This plate closes the drive end of a linear axis and carries its motor. x from the centreline, y = 0 on the base's end (outward negative), z from the base's underside, mm.
- Base: M3 at (±63.5, 40) and (±60.5, 9); 4 mm dowels standing 4 out at (±52, 9). Its side slots at z 27 must stay open for nuts.
- Screw shaft at z 33 with a 43 mm bearing retainer at y −14.5 to −10.5. Bearing housing behind y −9.5, 40 wide, from z 7 up to z 52.
- Motor against y −10 from behind: shaft at z −45, 50 pilot, four M4 on a 70 circle; it must slide 2 down and 5 up.
- Belt pull 260 N at y −35.
- Rubber stops at (±31, 52), seated at y −6, M3; together up to 4 kN in a crash, by estimate.
- Top cover at z 64: M3 at x ±20, y −6.5. Guard posts: M4 at (±28, 56) and (±28, −2).
- Room: y −20 to 0. 1,000 a year.

Shaft, motor and base all meet here, so I mill it from one piece of 6061-T6, 18 thick: outline and through holes from the front, then the back, and last the cover's two holes from above.

The back is hollowed to an 8 mm wall, which clears the bearing housing and gives the motor its face. The cheeks keep the full 18 for the base screws. A 44 mm hole clears the retainer by 0.5 all round.

The motor hangs on a tongue 70 wide. Its window is 50.5 wide and, like the screw slots, gives 7 of travel. The belt acts 21 mm ahead of the tongue's middle: 260 × 21 / 208 mm³ = 26 MPa beside the window, which is low for this alloy.

A bridge at the top carries the cover, with a pad at each end for a stop. Notches 7 wide open the base's side slots. In a crash the plate tips about its lower edge: 4,000 × 52 / 84 = 2.5 kN on each upper M3, to be tested. One dowel hole is a slot, so their distance needn't match. Anodised.

CAD program (build123d, mm):

```python
"""End plate."""

from build123d import *

PITCH = {3: 0.5, 4: 0.7, 5: 0.8, 6: 1.0}
CORE = {3: 2.5, 4: 3.3, 5: 4.2, 6: 5.0}
CLEAR = {3: 3.4, 4: 4.5, 5: 5.5, 6: 6.6}
SINK = {3: 6, 4: 8, 5: 10, 6: 11}
LEAD_IN = 0.5
DOWEL_SLIP = 4.02
DOWEL_DEEP = 6
DOWEL_SLOT = 1  # the second dowel of a pair sits in a slot, so their distance needn't match
HALF_W = 67.5
WALL_Z = 44
SLOT_Z = 27
END_SCREWS = [(s * x, z) for x, z in ((63.5, 40), (60.5, 9)) for s in (-1, 1)]
END_DOWELS = [(-52, 9), (52, 9)]
AXIS_Z = 33
PLATE_T, PLATE_WALL, CROWN_T, PLATE_SINK = 18, 8, 5, 5
CROWN_Z, CROWN_X, CROWN_SIDE_Z, CROWN_R, PLATE_R = 74, 55, 65, 4, 1.5
TONGUE_X, TONGUE_Z, TONGUE_ROOT_R = 35, -78, 3.5
NOTCH_W, NOTCH_DEEP = 7, 6.5
CHEEK_X, SILL_Z, SILL_CORNER, HOLLOW_R = 56, 6, 15, 8
COVER_Z = 64
COVER_X = 20
COVER_Y = -6.5
BRIDGE_X, BRIDGE_Y, BRIDGE_H, BRIDGE_R = 25, -3, 8, 2
BRIDGE_THREAD = BRIDGE_H + 2  # the cover's holes run through the bridge and the root of the pads under it
PAD_X, PAD_Y, PAD_Z, PAD_ROOT_R = (24, 38), -6, 45, 6.5  # seats of the near bumpers
PULLEY_HOLE_D = 44
STANDOFFS = [(x, z) for z in (56, -2) for x in (-28, 28)]
STANDOFF_M = 4
MOTOR_WINDOW = 50.5
MOTOR_SQUARE = 49.5
MOTOR_MIDDLE_Z, MOTOR_TRAVEL = -43.5, 7
FRONT_Y, BACK_Y = -PLATE_T, PLATE_WALL - PLATE_T
BUMPER_THREAD = 5
NEAR_BUMPERS = [(-31, 52), (31, 52)]
DOWN = (Align.CENTER, Align.CENTER, Align.MAX)
TO_FAR = Rot(-90, 0, 0)
TO_NEAR = Rot(90, 0, 0)
TO_FLOOR = Rot(180, 0, 0)


def across(y):
    """The plane across the module at y: x to the right, z up, its normal toward the drive end."""
    return Plane.XZ.offset(-y)


def drill(places, d, depth):
    with Locations(*places):
        Cylinder(d / 2, depth, align=DOWN, mode=Mode.SUBTRACT)


def drill_depth(size, thread):
    return thread + 3 * PITCH[size]


def tap(places, size, thread):
    """Blind tapped holes: the thread at its major diameter, and the core hole beyond it."""
    drill(places, size, thread)
    drill(places, CORE[size], drill_depth(size, thread))


def lead_in(places, d, size=LEAD_IN):
    with Locations(*places):
        Cone(d / 2, d / 2 + size, size, align=DOWN, mode=Mode.SUBTRACT)


def dowel_slot(place, along, grow=0.0):
    """The slot for the second dowel of a pair; along is its angle in the face."""
    with BuildSketch() as slot:
        with Locations(place):
            SlotCenterToCenter(DOWEL_SLOT, DOWEL_SLIP + 2 * grow, rotation=along)
    return slot.sketch


def dowel_seats(face, places, along):
    """A reamed hole and a slot for a pair of dowels, both with a lead-in; the face's normal points into the piece."""
    mouth = [Location(face) * Pos(*places[0]) * TO_FLOOR]
    drill(mouth, DOWEL_SLIP, DOWEL_DEEP)
    lead_in(mouth, DOWEL_SLIP)
    extrude(face * dowel_slot(places[1], along), amount=DOWEL_DEEP, mode=Mode.SUBTRACT)
    extrude(face * dowel_slot(places[1], along, LEAD_IN), amount=LEAD_IN, taper=45, mode=Mode.SUBTRACT)


def from_above(points, z):
    return [Pos(x, y, z) for x, y in points]


def from_near(points, y):
    return [Pos(x, y, z) * TO_NEAR for x, z in points]


def from_far(points, y):
    return [Pos(x, y, z) * TO_FAR for x, z in points]


def both_sides(half):
    """A closed outline from its right half, which runs from the bottom to the top."""
    return half + [(-p[0], *p[1:]) for p in reversed(half)]


def outline(corners):
    """A face inside corners (x, y) or (x, y, radius)."""
    with BuildSketch() as face:
        Polygon(*[c[:2] for c in corners], align=None)
        for x, y, radius in [c for c in corners if len(c) > 2]:
            fillet(face.vertices().sort_by_distance((x, y, 0))[0], radius)
    return face.sketch


def end_outline(inset=0.0, foot_r=CROWN_R):
    """The plate's crowned outline, without its tongue."""
    with BuildSketch() as face:
        with BuildLine():
            Polyline((-CROWN_X, CROWN_SIDE_Z), (-HALF_W, WALL_Z), (-HALF_W, 0), (HALF_W, 0), (HALF_W, WALL_Z), (CROWN_X, CROWN_SIDE_Z))
            ThreePointArc((CROWN_X, CROWN_SIDE_Z), (0, CROWN_Z), (-CROWN_X, CROWN_SIDE_Z))
        make_face()
        if inset:
            offset(amount=-inset, kind=Kind.INTERSECTION)
        fillet(face.vertices().filter_by_position(Axis.Y, SLOT_Z, CROWN_Z), CROWN_R - inset)
        fillet(face.vertices().group_by(Axis.Y)[0], foot_r - inset)
    return face.sketch


def plate_hollow():
    """The room behind the end plate's wall, between its cheeks."""
    return both_sides([(CHEEK_X - SILL_CORNER, SILL_Z, HOLLOW_R), (CHEEK_X, SILL_Z + SILL_CORNER, HOLLOW_R), (CHEEK_X, CROWN_Z + 10)])


def plate_bridge():
    return both_sides([(BRIDGE_X, COVER_Z - BRIDGE_H, BRIDGE_R), (BRIDGE_X, COVER_Z)])


def plate_pads():
    """The seats of the near bumpers, one at each end of the bridge."""
    inner, outer = PAD_X
    return both_sides([(inner, COVER_Z - BRIDGE_H, PAD_ROOT_R), (inner, PAD_Z, BRIDGE_R), (outer, PAD_Z, BRIDGE_R), (outer, COVER_Z)])


def plate_outline(root_r=TONGUE_ROOT_R):
    with BuildSketch() as face:
        add(end_outline(foot_r=PLATE_R))
        add(outline(both_sides([(TONGUE_X, TONGUE_Z, PLATE_R), (TONGUE_X, SILL_Z)])))
        fillet([face.vertices().sort_by_distance((s * TONGUE_X, 0, 0))[0] for s in (-1, 1)], root_r)
    return face.sketch


def plate_notches():
    """Notches that open the ends of the T-slots."""
    with BuildSketch() as notches:
        with Locations((-HALF_W, SLOT_Z), (HALF_W, SLOT_Z)):
            SlotOverall(2 * NOTCH_DEEP, NOTCH_W)
    return notches.sketch


def motor_window():
    with BuildSketch() as window:
        with Locations((0, MOTOR_MIDDLE_Z)):
            SlotCenterToCenter(MOTOR_TRAVEL, MOTOR_WINDOW, rotation=90)
    return window.sketch


def motor_slots():
    with BuildSketch() as slots:
        with Locations((0, MOTOR_MIDDLE_Z)):
            with GridLocations(MOTOR_SQUARE, MOTOR_SQUARE, 2, 2):
                SlotCenterToCenter(MOTOR_TRAVEL, CLEAR[4], rotation=90)
    return slots.sketch


with BuildPart() as plate:
    with BuildSketch(across(0)):
        add(plate_outline())
        add(plate_notches(), mode=Mode.SUBTRACT)
    extrude(amount=PLATE_T)
    with BuildSketch(across(0)):  # the hollow back and the motor's face
        add(outline(plate_hollow()))
        Rectangle(2 * HALF_W, -TONGUE_Z, align=(Align.CENTER, Align.MAX))
    extrude(amount=-BACK_Y, mode=Mode.SUBTRACT)
    with BuildSketch(across(BACK_Y)):  # bridge that carries the top cover
        add(outline(plate_bridge()))
    extrude(amount=BACK_Y - BRIDGE_Y)
    with BuildSketch(across(BACK_Y)):
        add(outline(plate_pads()))
    extrude(amount=BACK_Y - PAD_Y)
    with Locations((0, FRONT_Y + CROWN_T, COVER_Z)):  # rebate for the top cover's end
        Box(2 * HALF_W, PLATE_T, CROWN_Z, align=(Align.CENTER, Align.MIN, Align.MIN), mode=Mode.SUBTRACT)
    with BuildSketch(across(BACK_Y)):
        with Locations((0, AXIS_Z)):
            Circle(PULLEY_HOLE_D / 2)
        add(motor_window())
        add(motor_slots())
    extrude(amount=PLATE_WALL, mode=Mode.SUBTRACT)
    drill(from_near(END_SCREWS, FRONT_Y), CLEAR[3], PLATE_T)
    drill(from_near(END_SCREWS, FRONT_Y), SINK[3], PLATE_SINK)
    drill(from_near(STANDOFFS[:2], FRONT_Y), STANDOFF_M, PAD_Y - FRONT_Y)
    drill(from_near(STANDOFFS[2:], FRONT_Y), STANDOFF_M, PLATE_WALL)
    dowel_seats(across(0), END_DOWELS, 0)
    tap(from_far(NEAR_BUMPERS, PAD_Y), 3, BUMPER_THREAD)
    drill(from_above([(-COVER_X, COVER_Y), (COVER_X, COVER_Y)], COVER_Z), 3, BRIDGE_THREAD)

result = plate.part
```
